A drone's wing is held on by a flat metal slider that drops into the groove of an 8 mm pin, and this part guides the slider behind a 3 mm ABS end rib. Taking the pin's axis as datum, the slider is 18 mm wide and 4.76 mm thick, reaches from 14 mm below to 10 mm above, and has a 6 mm wide button running down to the wing's underside; a finger lifts it 2.5 mm against a spring 4.4 mm across that is 16 mm long at rest, sits on top and pushes with 2 to 3 N. The pin runs on 14 mm past the slider's middle, the rib has two 3.4 mm holes 20 mm above the axis and 19 mm apart, and the wing's skins leave room from 30 mm below to 48 mm above. Yearly need: 240.

When the wing pulls outward, the pin drags the slider against the rib, so the housing carries only the spring and the finger. Nylon is enough, and it lets the slider run without grease. The stepped pocket prints in one go.

The pocket is 18.5 mm wide and 5.1 mm deep, which gives the slider 0.35 mm of play in thickness. It ends 12.5 mm above the axis, so the slider stops after exactly 2.5 mm. Below, the slider's shoulders rest on the pocket's floor, and only the button passes, through a 6.5 mm slot.

A 5 mm channel above holds the spring straight. The pin passes through an 8.9 mm hole with a lead-in. Walls of about 3.8 mm at the sides and a 3.9 mm back give a broad face to bond to the rib. Two 3.2 mm pegs place the housing on the rib while the glue sets.

CAD program (CadQuery, mm):

```python
"""Latch housing. X runs aft, Y up, Z toward the wing joint; the origin lies on the pin's axis in the slider's middle plane."""

import cadquery as cq

END_RIB_T = 3
LATCH_TRAVEL = 2.5
PIN_D = 8
SLIDER_T = 4.76
SLIDER_W = 18
SLIDER_ENDS = (-14, 10)
BUTTON_W = 6
SPRING_D = 4.4
SPRING_FITTED = 16

PEG_D = 3.2
PEG_AT = [(-9.5, 20), (9.5, 20)]

face, top = SLIDER_T / 2 + 0.1, SLIDER_ENDS[1] + SPRING_FITTED
floor = -face - 0.15

part = (
    cq.Workplane("XY", origin=(0, 0, face))
    .moveTo(0, (top + SLIDER_ENDS[0]) / 2 - 1)
    .rect(SLIDER_W + 8, top - SLIDER_ENDS[0] + 8)
    .extrude(-9)
    .edges("|Z")
    .fillet(3)
)

pegs = cq.Workplane("XY", origin=(0, 0, face)).pushPoints(PEG_AT).circle(PEG_D / 2).extrude(END_RIB_T - 0.5)
part = part.union(pegs)

slider_pocket = (
    cq.Workplane("XY", origin=(0, SLIDER_ENDS[0], face))
    .rect(SLIDER_W + 0.5, SLIDER_ENDS[1] + LATCH_TRAVEL - SLIDER_ENDS[0], centered=(True, False))
    .extrude(-SLIDER_T - 0.35)
)
spring_pocket = (
    cq.Workplane("XY", origin=(0, SLIDER_ENDS[0], face))
    .rect(SPRING_D + 0.6, top - SLIDER_ENDS[0], centered=(True, False))
    .extrude(-SLIDER_T - 0.35)
)
button_slot = (
    cq.Workplane("XY", origin=(0, SLIDER_ENDS[0], face))
    .rect(BUTTON_W + 0.5, 20)
    .extrude(-SLIDER_T - 0.35)
)
part = part.cut(slider_pocket.union(spring_pocket).union(button_slot))

# A hole for the pin with a lead-in at the pocket's floor
pin_hole = cq.Workplane("XY", origin=(0, 0, floor)).circle((PIN_D + 0.9) / 2).extrude(-10 - floor)
result = (
    part.cut(pin_hole)
    .edges(cq.selectors.BoxSelector((-1, -1, floor - 0.1), (1, 1, floor + 0.1)))
    .chamfer(0.4)
)
```
